Design the pin that holds the moving end of a switch's toggle spring; 2,000 a year. It joins a 3 mm steel crank to a 2 mm bronze stay, with 18 mm between their facing sides, and swings with both. The spring ends in a closed loop of 3 mm wire, 10 mm inside, which is slipped on from the stay's side before the stay is fitted and pulls with up to 376 N, 9.5 mm from the crank. The loop must not wander along the pin when the mechanism snaps over.

A closed loop can only go on over the end, so the pin steps down toward the stay: 10 mm in diameter at the crank, 9 mm at the top. Between them a groove 3.4 mm wide and 7 mm in diameter takes the 3 mm wire, centred 9.5 mm from the crank. Its shoulders, 1.5 and 1 mm high, hold the loop in place during the snap.

The pin is turned from S235, which is soft enough to rivet. A 6 mm shank is spun over behind the crank and a 5 mm one over the stay.

Held at both ends, the pin bends with 376 x 9.5 x 8.5 / 18 = 1,690 Nmm, about 50 MPa in the groove. Held by the crank alone, its 6 mm shank would see nearly 170 MPa at every throw.

CAD program (OpenSCAD, mm):

```openscad
// Anchor pin.

$fn = 96;

PLATE_T = 3;
PIN_NECK = 7;
CRANK_PIN_D = 10;
PIN_GROOVE = 3.4;
PIN_TOP = 9;
STAY_T = 2;
CRANK_PIN_ENDS = [6, 5];
CRANK_X = 123;
TOGGLE_X = 135.5;
STAY_X = 144;
CRANK_PIN_L = STAY_X - CRANK_X - PLATE_T;

// The corners of a shank under z = 0, with its head spun over.
function rivet_end(d, grip) = [
    [0, -grip - 1.2],
    [0.75 * d, -grip - 1.2],
    [0.75 * d, -grip],
    [d / 2, -grip],
    [d / 2, 0]
];

// Riveted between two plates, with a groove for the spring's loop, which slips on over the thinner top.
module grooved_pin(d, length, groove, ends, top_grip) {
    r = d / 2;
    neck = PIN_NECK / 2;
    low = groove - PIN_GROOVE / 2;
    high = groove + PIN_GROOVE / 2;
    end = rivet_end(ends[1], top_grip);
    top = [for (i = [len(end) - 1 : -1 : 0]) [end[i][0], length - end[i][1]]];

    rotate_extrude()
        polygon(concat(
            rivet_end(ends[0], PLATE_T),
            [
                [r, 0],
                [r, low],
                [neck, low],
                [neck, high],
                [PIN_TOP / 2, high],
                [PIN_TOP / 2, length]
            ],
            top
        ));
}

grooved_pin(CRANK_PIN_D, CRANK_PIN_L, TOGGLE_X - CRANK_X - PLATE_T, CRANK_PIN_ENDS, STAY_T);
```
